Design the wheel for a skid-steered outdoor robot of 100 kg. Datum is the axle flange's face, with outward positive.

- Axle: 92 mm flange, 40 mm spigot 5 mm long, five M8 threads on a 74 mm circle. A press-in cap with a 40 mm plug, 6 mm long, closes the centre from outside.
- Behind the flange lies a 64 mm hub; the robot's side is at −56 mm.
- Tyre: 300 × 68 with inner tube, 203 mm bead seats, 54 mm between rim flanges, centred at −16 mm. Its valve needs an 11.3 mm hole and must be reachable from outside.

Worst loads, at the tread: 490 N down, 392 N sideways and 60 N m of drive. It will meet rain, grit and kerbs. Quantity: 800 a year.

Eight hundred a year suits a sand casting in A356, turned so that it runs true. The disc is 12 mm thick, which holds the 5 mm spigot and the 6 mm plug with 1 mm between them. It sits at the front of the rim, so the hub disappears into the dish.

Five windows and five narrower slots leave five twin spokes. Their walls have 2° of draft and widen toward the back, so the pattern draws. Only the front 4 mm of each slot differs: it is a wider recess with straight walls, milled after casting with a 6 mm cutter. Drive torque asks 60 / 0.037 / 5 = 324 N of each bolt.

Between the bead seats the rim drops to a 193 mm well. One side of the tyre's bead lies in it while the other climbs over the 214 mm flange. The wall there is 2.5 mm, turned from a thicker casting; the tube holds the air, so pores can't leak. They still weaken the wall, where one of 1 mm takes 40% of the thickness, so a wheel that shows such holes in the turned well is scrapped. The valve hole lies behind a window, where a pump can reach it.

CAD program (CadQuery, mm):

```python
"""Wheel."""

import math
import cadquery as cq

CLEAR = {3: 3.4, 4: 4.5, 5: 5.5, 6: 6.6, 8: 9}
LEAD_IN = 0.5
RIM_D, BARREL_D, RIM_BACK, RIM_FRONT, RIM_LIP = 214, 188, -47, 15, 4
BEAD_D = 203
BEAD_W = 8
WELL_D = 193
SPOKES, WHEEL_PCD, WHEEL_SPIGOT, LUG_SEAT = 5, 74, 40, 8
WHEEL_DISC = RIM_FRONT - 3
LUG_BORE = 17
DIMPLE = 4
VALVE_HOLE = 11.3
SPOKE_SLOT, SPOKE_WEB = [(51, -7.5, 3.2), (88, -9.5, 3.2), (88, 9.5, 3.2), (51, 7.5, 3.2)], 4  # a sunken web closes the outer third of each slot


def outline(points):
    """A wire through corners (x, y) or (x, y, radius)."""
    wire = cq.Wire.makePolygon([cq.Vector(p[0], p[1], 0) for p in points], close=True)
    for x, y, radius in [p for p in points if len(p) > 2]:
        corner = min(wire.Vertices(), key=lambda v: (v.Center() - cq.Vector(x, y, 0)).Length)
        wire = wire.fillet2D(radius, [corner])
    return wire


def profile(wire):
    return cq.Workplane("XY").newObject([wire]).toPending()


def cut_around(body, tool):
    for k in range(SPOKES):
        body = body.cut(tool.rotate((0, 0, 0), (0, 0, 1), 360 * k / SPOKES))
    return body


def wheel_windows():
    """One twin spoke's slot, and the window beside it."""
    slot = [(53, -6, 2), (75, -7, 2), (75, 7, 2), (53, 6, 2)]
    window = [(50, -7, 4), (86, -26.5, 5), (91, 0, 60), (86, 26.5, 5), (50, 7, 4)]
    return outline(slot), outline(window).rotate(cq.Vector(0, 0, 0), cq.Vector(0, 0, 1), 180 / SPOKES)


def cut_windows(body, top, bottom):
    """Cast with 2 degrees of draft; they widen toward the back."""
    for wire in wheel_windows():
        window = (
            profile(wire)
            .offset2D((RIM_FRONT - bottom) * math.tan(math.radians(2)))
            .extrude(top - bottom, taper=2)
            .translate((0, 0, bottom))
        )
        body = cut_around(body, window)
    return body


WELL_TOPS = (RIM_BACK + RIM_LIP + BEAD_W, RIM_FRONT - RIM_LIP - BEAD_W)
WELL_FEET = (WELL_TOPS[0] + (BEAD_D - WELL_D) / 2, WELL_TOPS[1] - (BEAD_D - WELL_D) / 2)
WHEEL_SECTION = [
    (WHEEL_SPIGOT / 2 + LEAD_IN, 0), (BARREL_D / 2, 0, 2), (BARREL_D / 2, RIM_BACK + 1), (BARREL_D / 2 + 1, RIM_BACK), (RIM_D / 2, RIM_BACK, 1), (RIM_D / 2, RIM_BACK + RIM_LIP),
    (BEAD_D / 2, RIM_BACK + RIM_LIP), (BEAD_D / 2, WELL_TOPS[0]), *[(WELL_D / 2, z) for z in WELL_FEET], (BEAD_D / 2, WELL_TOPS[1]),
    (BEAD_D / 2, RIM_FRONT - RIM_LIP), (RIM_D / 2, RIM_FRONT - RIM_LIP), (RIM_D / 2, RIM_FRONT, 2), (RIM_D / 2 - 6, RIM_FRONT), (BARREL_D / 2 + 1, WHEEL_DISC),
    (WHEEL_SPIGOT / 2, WHEEL_DISC), (WHEEL_SPIGOT / 2, LEAD_IN),
]
VALVE_ANGLE = math.radians(180 / SPOKES)
VALVE_SEAT = cq.Plane(
    origin=((BARREL_D / 2 - 1) * math.cos(VALVE_ANGLE), (BARREL_D / 2 - 1) * math.sin(VALVE_ANGLE), -20),
    xDir=(0, 0, 1),
    normal=(-math.cos(VALVE_ANGLE), -math.sin(VALVE_ANGLE), 0),
)


def make_wheel():
    # (radius, z) corners, revolved and stood up about z
    wheel = (
        profile(outline(WHEEL_SECTION))
        .revolve(360, (0, 0, 0), (0, 1, 0))
        .rotate((0, 0, 0), (1, 0, 0), 90)
    )
    wheel = cut_windows(wheel, RIM_FRONT, -1)
    web = profile(outline(SPOKE_SLOT)).extrude(SPOKE_WEB).translate((0, 0, WHEEL_DISC - SPOKE_WEB))
    wheel = cut_around(wheel, web)
    return (
        wheel.copyWorkplane(cq.Workplane("XY", origin=(0, 0, WHEEL_DISC)))
        .polarArray(WHEEL_PCD / 2, 0, 360, SPOKES)
        .hole(CLEAR[8], WHEEL_DISC)
        .polarArray(WHEEL_PCD / 2, 0, 360, SPOKES)
        .hole(LUG_BORE, WHEEL_DISC - LUG_SEAT)
        .polarArray((WHEEL_PCD - 4) / 2, 180 / SPOKES, 360, SPOKES)
        .hole(DIMPLE, 3)
        .copyWorkplane(cq.Workplane(VALVE_SEAT))
        .pushPoints([(0, 0)])
        .hole(VALVE_HOLE, 7)  # TR13 valve hole
    )


result = make_wheel()
```
